Design the exhaust stack for the hood of a small grader model. It is black, clearly a pipe, and its top leads back, away from the cab.

It stands in a flat square recess, 2.0 × 2.0 mm and only 0.1 mm deep at the back and 0.2 mm at the front, with a 1.7 mm hole through the 1.0 mm roof and hollow space below. From the centre of that seat, with x forward and z up: a handrail passes 1.5 mm to the left up to z 1.1, the cab roof swings to within 4.9 mm ahead, and its top is at z 11.0. The stack should end below that.

Expect a sleeve to brush the top sideways with about 1 N. We build 20,000 models a year, one stack each.

The brush at the top sets the pipe's thickness. I make it solid, 1.44 mm in diameter, in black ABS. The top is at z 8.8 and the pipe leaves its foot at 1.1, so 1 N × 7.7 mm / 0.29 mm³ gives about 26 MPa, against some 45 that ABS stands.

The foot is a 1.8 mm square block that drops into the recess with 0.1 mm on each side, so the bend can sit at most 9° askew, which moves the top 0.2 mm sideways. From z 7 the pipe leans back at 19° and ends in a slanted mouth. A collar breaks up the plain length.

A 1.5 mm peg, 1.6 mm long, is glued in the hole. Pipe, bend and peg lie in one plane, so the mould parts there, with the gate on the hidden end of the peg.

CAD program (FreeCAD, mm):

```python
"""Exhaust."""

import FreeCAD as App
import Part
from FreeCAD import Vector
from math import atan2, cos, degrees, hypot, sin, tan

STACK_PEG = 1.5

# the pipe leans back after a bend of radius 2 at (0, 7)
lean = atan2(0.9, 9.6 - 7.0)
setback = 2 * tan(lean / 2)

lower = Part.makeCylinder(0.72, 7.0 - setback - 1, Vector(0, 0, 1))
section = Part.Face(Part.Wire(Part.makeCircle(0.72, Vector(0, 0, 7.0 - setback))))
bend = section.revolve(Vector(-2, 0, 7.0 - setback), Vector(0, -1, 0), degrees(lean))
upper = Part.makeCylinder(
    0.72,
    hypot(0.9, 9.6 - 7.0) - setback,
    Vector(-setback * sin(lean), 0, 7.0 + setback * cos(lean)),
    Vector(-sin(lean), 0, cos(lean)),
)

# slanted mouth
outline = [(1.2, 7.2), (-2.4, 9.4), (-2.4, 11), (1.2, 11), (1.2, 7.2)]
mouth = Part.Face(Part.makePolygon([Vector(x, -1, z) for x, z in outline]))
mouth = mouth.extrude(Vector(0, 2, 0))
exhaust = lower.multiFuse([bend, upper.cut(mouth)])


def top_edges(shape, z):
    return [e for e in shape.Edges if e.BoundBox.ZMin > z - 0.001]


base = Part.makeBox(1.8, 1.8, 1.1, Vector(-0.9, -0.9, 0))
base = base.makeFillet(0.2, [e for e in base.Edges if e.BoundBox.ZLength > 1])
base = base.makeFillet(0.15, top_edges(base, 1.1))

collar = Part.makeCylinder(1.8 / 2, 2.7 - 1.9, Vector(0, 0, 1.9))
collar = collar.makeFillet(0.15, top_edges(collar, 2.7))

peg = Part.makeCylinder(STACK_PEG / 2, 1.6, Vector(0, 0, -1.6))

result = exhaust.multiFuse([base, collar, peg]).removeSplitter()
Part.show(result)
```
